- Holds a small camera above a robot's tray fork.
- It stands on a flat block. An M5 screw comes up on its axis and reaches 11 mm above the block's face, which is the datum.
- An angle bracket braces one flank with M4 screws at heights of 16 and 33 mm.
- The camera's bracket lies on the front face with M4 screws at 196 and 222 mm, and is held to the flank by another at 212 mm. Its height must be adjustable when the camera is set up.
- Camera, bracket and plugs weigh about 0.3 kg. The cables may tug with 20 N.
- The camera must not turn about the upright.
- 60 a year, in dry halls.

Adjustable height and screws on two faces point to a slotted profile. I take a standard 20 x 20 extrusion in 6063 with 6 mm slots. Nuts slide in from the end and clamp anywhere, so none of the M4 screws needs a drilled hole.

A round tube would be as light, but a clamp on it could twist under the cables' pull. The flat faces here hold the camera's direction.

The length is 242 mm, which carries the slots 20 mm past the highest screw and leaves room to move the bracket up.

The only work is a saw cut and a thread. The profile's centre port, 4.2 mm across, is tapped M5 from below, 15 mm deep, for a screw that enters 11 mm. That screw alone would let the post turn, and the brace on the flank stops it.

The part in FreeCAD (millimetres):

```python
"""Post."""

import math
import FreeCAD as App
import Part
from FreeCAD import Vector

PITCH = {5: 0.8}
# 20 x 20 profile, slot 6
WIDTH = 20
HEIGHT = 242
SLOT = 6
LIP = 1.8
ROOM = 11
DEEP = 6.1
THREAD = 15
sin = lambda a: math.sin(math.radians(a))
cos = lambda a: math.cos(math.radians(a))


def post_profile():
    """Outline of the 20 x 20 profile, slot by slot."""
    h, s, lip, room, floor = WIDTH / 2, SLOT / 2, WIDTH / 2 - LIP, ROOM / 2, WIDTH / 2 - DEEP
    side = [(h, -h + 1), (h, -s), (lip, -s), (lip, -room), (lip - 1.5, -room), (floor, -2.7),
            (floor, 2.7), (lip - 1.5, room), (lip, room), (lip, s), (h, s), (h, h - 1)]
    return [Vector(round(x * cos(a) - y * sin(a), 3), round(x * sin(a) + y * cos(a), 3), 0)
            for a in (0, 90, 180, 270) for x, y in side]


points = post_profile()
post = Part.Face(Part.makePolygon(points + points[:1])).extrude(Vector(0, 0, HEIGHT))
post = post.cut(Part.makeCylinder((5 - PITCH[5]) / 2, HEIGHT))
post = post.cut(Part.makeCylinder(5 / 2, THREAD))

result = post
Part.show(result)
```
